Each end of a camshaft runs in a 30204 tapered bearing, whose 47 mm cup needs a removable carrier in the side of an aluminium housing. The housing offers a 78 mm bore, 26 mm deep, and four M6 threads on a 93 mm circle at 45°; the carrier seats there on a 1 mm shim. From that seat the cup's back lies 7.8 mm inward, and a gear unit bolts to a face 9 mm outward with four M6 screws on a 60 mm circle at 45°, centred by a 35 mm spigot 4 mm long. A 20 × 35 × 7 mm shaft seal also belongs here. Thrust is 5.7 kN, the housing runs up to 30 K warm and holds oil, and 800 carriers are needed a year.

What matters is that bearing, seal and gear unit share one axis. So spigot, flange seat, cup seat and seal bore are all turned in one chucking, from 6061; ears and holes follow on the mill.

The spigot is 77.99 mm, for a close slide into the housing, and 21 mm long, enough to cover the whole cup. An O-ring groove in it keeps the oil in. The cup's seat is 0.06 mm tight; 30 K of warming takes only 47 × 30 × 11.6 × 10⁻⁶ = 0.016 mm, so the cup can't creep.

The 35 mm seal bore is left open for 5 mm outside the seal, and the gear unit's spigot centres in it. Four ears carry the housing screws, at 1.4 kN each under full thrust, and leave the 92 mm round flange free for the inner threads.

The part in CadQuery (millimetres):

```python
"""Cartridge. Carries a tapered bearing's cup and a lip seal, whose bore also centres the gear unit; z = 0 is the flange's seat."""

import math
import cadquery as cq

M6 = (6, 1)
CLEARANCE = {M6: 6.6}
MOUTH = 0.3
LEAD_IN = 1
PILOT_SLIP = 0.01
CUP_TIGHT = 0.06
SHIM = 1  # the nominal thickness: each shim is ground to what its stack measures, from 0.6 to 1.4
CAM_PRELOAD = 0.08  # of the tapered pair when cold; a housing 30 K warmer leaves 0.035
M6_DEPTH = 12.5
CAM_BEARING = (20, 47, 15.25)
CAM_SEAL = (20, 35, 7)
CAM_SEAL_SINK = 5
SHOULDER = 3  # behind the cup
GROOVE_W = 2.8
GROOVE_DEPTH = 1.6
BOSS_X = 82
BOSS_R = 46
BOSS_BORE = 78
BOSS_EAR_R = 7.5
CONE_X = 60
CARTRIDGE_X, CARTRIDGE_SPIGOT, CARTRIDGE_GROOVE = 92, 21, -10
CARTRIDGE_T, CUP_Z = CARTRIDGE_X - BOSS_X - SHIM, CONE_X + CAM_BEARING[2] - CAM_PRELOAD / 2 - BOSS_X - SHIM
CARTRIDGE_CIRCLE, ADAPTER_CIRCLE = 93, 60


def round_piece(*points):
    """A piece that is round about z, from its section (radius, z)."""
    return cq.Workplane("XZ").polyline(points).close().revolve(360, (0, 0), (0, 1))


def tap_drill(thread):
    return round(thread[0] - thread[1], 1)


def tapped(thread, depth):
    """A thread from z = 0 down, drilled two pitches deeper."""
    d, pitch = thread
    core, floor = tap_drill(thread) / 2, -(depth + 2 * pitch)
    return round_piece((0, 0), (d / 2 + MOUTH, 0), (d / 2, -MOUTH), (d / 2, -depth), (core, -depth), (core, floor), (0, floor - 0.6 * core))


def ring_groove(bore, z):
    """An O-ring's groove about z, in the spigot for that bore."""
    return (
        cq.Workplane("XZ")
        .moveTo(bore / 2, z)
        .rect(2 * GROOVE_DEPTH, GROOVE_W)
        .revolve(360, (0, 0), (0, 1))
    )


def cartridge_flange():
    return (
        cq.Workplane("XY")
        .circle(BOSS_R)
        .extrude(CARTRIDGE_T)
        .polarArray(CARTRIDGE_CIRCLE / 2, 45, 360, 4)
        .circle(BOSS_EAR_R)
        .extrude(CARTRIDGE_T)
        .edges("|Z")
        .filter(lambda e: abs(math.hypot(e.Center().x, e.Center().y) - BOSS_R) < 0.01 and abs(e.Center().y) > 1)
        .fillet(5.5)
    )


cup, seal, seal_z = (CAM_BEARING[1] - CUP_TIGHT) / 2, CAM_SEAL[1] / 2, CARTRIDGE_T - CAM_SEAL_SINK - CAM_SEAL[2] - LEAD_IN

spigot = (
    cq.Workplane("XY")
    .circle((BOSS_BORE - PILOT_SLIP) / 2)
    .extrude(-CARTRIDGE_SPIGOT)
    .faces("<Z")
    .edges()
    .chamfer(LEAD_IN)
)

# the seats of the cup and the seal, with their lead-ins
bore = round_piece(
    (0, -CARTRIDGE_SPIGOT),
    (cup + LEAD_IN, -CARTRIDGE_SPIGOT),
    (cup, -CARTRIDGE_SPIGOT + LEAD_IN),
    (cup, CUP_Z),
    (cup - SHOULDER, CUP_Z),
    (cup - SHOULDER, seal_z),
    (seal, seal_z),
    (seal, CARTRIDGE_T - LEAD_IN),
    (seal + LEAD_IN, CARTRIDGE_T),
    (0, CARTRIDGE_T),
)

clearance_holes = (
    cq.Workplane("XY")
    .polarArray(CARTRIDGE_CIRCLE / 2, 45, 360, 4)
    .circle(CLEARANCE[M6] / 2)
    .extrude(CARTRIDGE_T)
)

thread = tapped(M6, M6_DEPTH).val()
adapter_threads = (
    cq.Workplane("XY", origin=(0, 0, CARTRIDGE_T))
    .polarArray(ADAPTER_CIRCLE / 2, 45, 360, 4)
    .eachpoint(lambda loc: thread.moved(loc), True)
)

result = (
    cartridge_flange()
    .union(spigot)
    .cut(bore)
    .cut(ring_groove(BOSS_BORE, CARTRIDGE_GROOVE))
    .cut(clearance_holes)
    .cut(adapter_threads)
)
```
